An outrunner motor on a spraying drone needs a fixed core that carries its stator and bearings. Heights are from the pod deck's top face.

1. The deck is 3 mm thick. It has a 24.25 mm pilot hole and four holes for M3 screws from below, on a 32 mm circle.
2. The stator has a 24.06 mm bore and is 15 mm long. Its core's lower face sits at +10 mm. Its windings hang down to +6.5 mm, outside a 38 mm circle.
3. Two ball bearings, 8 × 19 × 6 mm, carry the shaft. The lower one spans -2 to +4 mm, the upper one +21.5 to +27.5 mm.
4. A clip on the shaft pulls the lower bearing's inner ring upward with the rotor's thrust, 118 N.
5. Stator torque peaks at 3 N m, and the stator's heat must get away to the pod.
6. The rotating bell starts directly above +27.5 mm.
7. Spray and salts reach it.

Make 6,000 a year.

Everything here is round and must run true, so the base is turned from 6061 bar, which also leads the stator's heat down to the pod. Only the four M3 threads are off the axis.

The foot is 40 mm across and 5 mm thick, which stays 1.5 mm under the windings. Four screws on a 16 mm radius hold the 3 N m with 3 / 0.016 / 4 = 47 N each. A short 24 mm spigot below the foot centres it in the deck.

The tower is 24 mm across for the bonded stator, which rests on a 27 mm step at +10 mm.

Each bearing has its own 18.99 mm seat, open outward, and the bore between them is 16.5 mm. That leaves shoulders 1.25 mm wide, which touch only the outer rings. The lower shoulder takes the thrust, so the load passes by form and not by glue. The seats press the 19 mm rings by 0.01 mm at most, and aluminium outgrows steel by that much once the stator has warmed them by some 45 K. So both outer rings go in with retaining compound, which keeps them from creeping round. The seats are masked when the piece is anodised.

CAD program (build123d, mm):

```python
"""Motor base. z runs up the motor's axis from the arm's axis; the deck's top face, the brief's zero, is at z = 7.5."""

import math
from build123d import *

M3 = 3
POD_TOP = 7.5
BASE_D = 40
BASE_T = 5
BASE_SCREW_R = 16
PILOT_L = 2
TOWER_D, TOWER_TOP, TOWER_STEP_D, TOWER_BORE = 24, 35, 27, 16.5
BEARING_SEAT_D = 18.99
BEARING_W = 6
BEARING_Z = (POD_TOP - PILOT_L, TOWER_TOP - BEARING_W)
STATOR_Z = 17.5
UP = (Align.CENTER, Align.CENTER, Align.MIN)


def polar(radius, degrees):
    return (radius * math.cos(math.radians(degrees)), radius * math.sin(math.radians(degrees)))


def four(radius, start=0):
    return [polar(radius, start + 90 * k) for k in range(4)]


def outline(points, plane=Plane.XZ):
    """A closed polygon on a plane; on XZ it is the half section of a round piece."""
    with BuildSketch(plane) as section:
        Polygon(*points, align=None)
    return section.sketch


BASE_TOP = POD_TOP + BASE_T
BASE_TOWER = [(TOWER_D / 2 - 0.5, TOWER_TOP), (TOWER_D / 2, TOWER_TOP - 0.5), (TOWER_D / 2, STATOR_Z), (TOWER_STEP_D / 2, STATOR_Z), (TOWER_STEP_D / 2, BASE_TOP), (BASE_D / 2, BASE_TOP)]
BASE_PILOT = [(TOWER_D / 2 - 0.5, BEARING_Z[0]), (TOWER_D / 2, BEARING_Z[0] + 0.5), (TOWER_D / 2, POD_TOP), (BASE_D / 2, POD_TOP)]
UPPER_SEAT = [(BEARING_SEAT_D / 2 + 0.3, TOWER_TOP), (BEARING_SEAT_D / 2, TOWER_TOP - 0.3), (BEARING_SEAT_D / 2, BEARING_Z[1]), (TOWER_BORE / 2, BEARING_Z[1])]
LOWER_SEAT = [(BEARING_SEAT_D / 2 + 0.3, BEARING_Z[0]), (BEARING_SEAT_D / 2, BEARING_Z[0] + 0.3), (BEARING_SEAT_D / 2, BEARING_Z[0] + BEARING_W), (TOWER_BORE / 2, BEARING_Z[0] + BEARING_W)]

with BuildPart() as base:
    revolve(outline(BASE_TOWER + BASE_PILOT[::-1] + LOWER_SEAT + UPPER_SEAT[::-1]), Axis.Z)
    with Locations(*[(*p, POD_TOP) for p in four(BASE_SCREW_R, 45)]):
        Cylinder(M3 / 2, BASE_T, align=UP, mode=Mode.SUBTRACT)

result = base.part
```
